This plate holds the stand of a painting robot to a booth's concrete floor, on no more than 600 x 600 mm. Taking its centre as datum, a 273 x 8 mm steel tube is welded upright on it, braced by four 12 mm steel ribs at 0, 90, 180 and 270° that reach out to radius 210 mm; the robot's foot, a 390 mm square parallel to the ribs, sits 240 mm above it, and on the 180° side a box overhangs to 252 mm from the centre and 114 mm to either side. M16 stud anchors must resist 6 kN m of overturning when the arm hits a stop, their nuts should be reachable with the robot in place, people handle the plate's edge, and 300 are needed a year.

The tube and ribs are welded on, so I choose S235, laser cut from 20 mm plate. Eight anchors on a 460 mm circle each take 4 × 6,000 / (8 × 0.46) = 6.5 kN. From the tube's wall that force has a lever of 93.5 mm over a 107 mm strip: 6 × 610,000 / (107 × 20²) = 85 MPa, even without the ribs.

The anchors start at 22.5°, midway between ribs and diagonals. There they lie 212 mm out, beyond the foot's 195, so six take a socket from above. The two under the box are tightened from the side.

A 520 mm disc leaves 21 mm of metal outside each 18 mm hole. The 220 mm window inside the tube saves 6 kg. The upper rim and the mouths of the anchor holes are chamfered 0.5 mm for the hands that meet them. Four 6.6 mm holes screw the plate to the mill's table for that cut. The lower rim, which fingers grip when the 27 kg plate is lifted, would cut them if it stayed sharp from the laser. It gets the same 0.5 mm chamfer, with the plate turned over on those four holes.

The model, in CadQuery:

```python
"""Floor plate."""

import cadquery as cq

EDGE_BREAK = 0.5                 # chamfer on cut edges that a hand meets
CLEAR = {3: 3.4, 4: 4.5, 5: 5.5, 6: 6.6, 8: 9, 10: 11, 12: 13.5, 14: 15.5}

WINDOW_R = 110
FLOOR_R, FLOOR_T, ANCHOR_D = 260, 20, 18

plate = (
    cq.Workplane("XY")
    .circle(FLOOR_R)
    .extrude(FLOOR_T)
    .edges("%CIRCLE")
    .chamfer(EDGE_BREAK)
)

result = (
    plate.faces(">Z")
    .workplane(origin=(0, 0, FLOOR_T))
    .tag("top")
    .hole(2 * WINDOW_R)
    # anchor holes
    .workplaneFromTagged("top")
    .polarArray(460 / 2, 22.5, 360, 8)
    .cskHole(ANCHOR_D, ANCHOR_D + 2 * EDGE_BREAK, 90)
    # jig holes
    .workplaneFromTagged("top")
    .polarArray(400 / 2, 45, 360, 4)
    .hole(CLEAR[6])
)
```
